- Driven wheel of the first and fastest gear pair in a servo.
- Mates with a 10-tooth brass pinion: module 0.3, 20°, profile shift +0.45, axes 9.3 mm apart. Ratio 5.2:1.
- Turns at about 2,900 rpm; 37 mN m at stall, for seconds.
- Fixed for good on a brass pinion with 12 teeth of module 0.3, 20°, profile shift +0.4. These are turned down to 3.9 mm across over the last 1.3 mm.
- Room: 1.9 mm of height between a fixed deck and another wheel, and 16.2 mm across.
- Greased; outdoor damp air.
- Low noise and low cost matter. 50,000 a year.

The load is small: 37 mN m at 7.8 mm radius is 4.7 N on the teeth. A moulded PA6 wheel carries that, runs quietly against brass and needs no cutting.

The ratio sets 52 teeth. A profile shift of −0.5 suits the pinion's +0.45 at 9.3 mm centres and keeps the wheel to 15.9 mm across. The face is 1.3 mm, the length of the pinion's seat, and leaves 0.6 mm of the height free.

PA6 grows in damp air. At 0.8% the radius gains about 0.06 mm, which takes some 0.05 mm of play from the mesh. The teeth are therefore made thinner, for 0.08 mm of play when dry.

The hole has teeth to match the pinion's. It is 0.04 mm tight on their tips, so the torque passes through tooth flanks and not through friction alone.

The part in FreeCAD (millimetres):

```python
"""First wheel."""

import FreeCAD as App
import Part
from FreeCAD import Vector
import math


class Gear:
    def __init__(self, module, teeth, shift, face, coat=0, swell=0):
        self.module = module
        self.teeth = teeth
        self.shift = shift
        self.face = face
        self.coat = coat
        self.swell = swell


pressure_angle, backlash, tip_cut = 20, 0.02, 0.04  # each finished tooth is thinned by backlash, and each gear topped by tip_cut
nylon_swell = 0.03  # more backlash for the nylon wheel, which grows in damp air
first_wheel = Gear(0.3, 52, -0.5, 1.3, swell=nylon_swell)
first_pinion = Gear(0.3, 12, 0.4, 2.2)
first_seat_d = 3.9
seat_press = 0.04


def at_angle(r, angle):
    return Vector(r * math.cos(angle), r * math.sin(angle), 0)


def tip_d(gear):
    return gear.module * (gear.teeth + 2 + 2 * gear.shift) - tip_cut


def root_d(gear):
    return gear.module * (gear.teeth - 2.5 + 2 * gear.shift)


def thinning(gear):
    """How much thinner a tooth is cut: its backlash, room to swell, and what the coat adds to its two flanks."""
    return round(backlash + gear.swell + gear.coat / math.cos(math.radians(pressure_angle)), 3)


def spline(points):
    curve = Part.BSplineCurve()
    curve.interpolate(points)
    return curve.toShape()


def tooth_outline(gear, outside=None, inside=None):
    """Involute teeth between two diameters, a tooth on +X."""
    alpha, thin = math.radians(pressure_angle), thinning(gear)
    base = gear.module * gear.teeth / 2 * math.cos(alpha)
    tip, root = (outside or tip_d(gear)) / 2, (inside or root_d(gear)) / 2
    foot = max(base, root)

    def half_tooth(r):
        roll = math.acos(min(base / r, 1))
        return (math.pi / 2 + 2 * gear.shift * math.tan(alpha) - thin / gear.module) / gear.teeth + math.tan(alpha) - alpha - math.tan(roll) + roll

    radii = [root if base - root < 0.1 else foot] + [foot + (tip - foot) * k for k in (0.3, 0.65, 1)]
    edges = []
    for k in range(gear.teeth):
        mid, step = 2 * math.pi * k / gear.teeth, 2 * math.pi / gear.teeth
        rise, fall = ([at_angle(r, mid + side * half_tooth(r)) for r in radii] for side in (-1, 1))
        gap = [at_angle(root, mid + a) for a in (half_tooth(root), step / 2, step - half_tooth(root))]
        if radii[0] > root:
            edges.append(Part.LineSegment(at_angle(root, mid - half_tooth(root)), rise[0]).toShape())
        edges.append(spline(rise))
        edges.append(Part.Arc(rise[-1], at_angle(tip, mid), fall[-1]).toShape())
        edges.append(spline(fall[::-1]))
        if radii[0] > root:
            edges.append(Part.LineSegment(fall[0], gap[0]).toShape())
        edges.append(Part.Arc(*gap).toShape())
    return Part.Face(Part.Wire(edges))


def seat_bore(pinion):
    """The inside diameter of the wheel's toothed hole, which clears the roots of its pinion."""
    return round(root_d(pinion) + 0.25, 1)


def seat_hole(pinion, seat_d):
    """The toothed hole that takes the turned-down teeth of a pinion: tight on their tips, with no play on their flanks."""
    return tooth_outline(pinion, seat_d - seat_press, seat_bore(pinion))


wheel = tooth_outline(first_wheel).extrude(Vector(0, 0, first_wheel.face))
wheel = wheel.cut(seat_hole(first_pinion, first_seat_d).extrude(Vector(0, 0, first_wheel.face)))

result = wheel
Part.show(result)
```
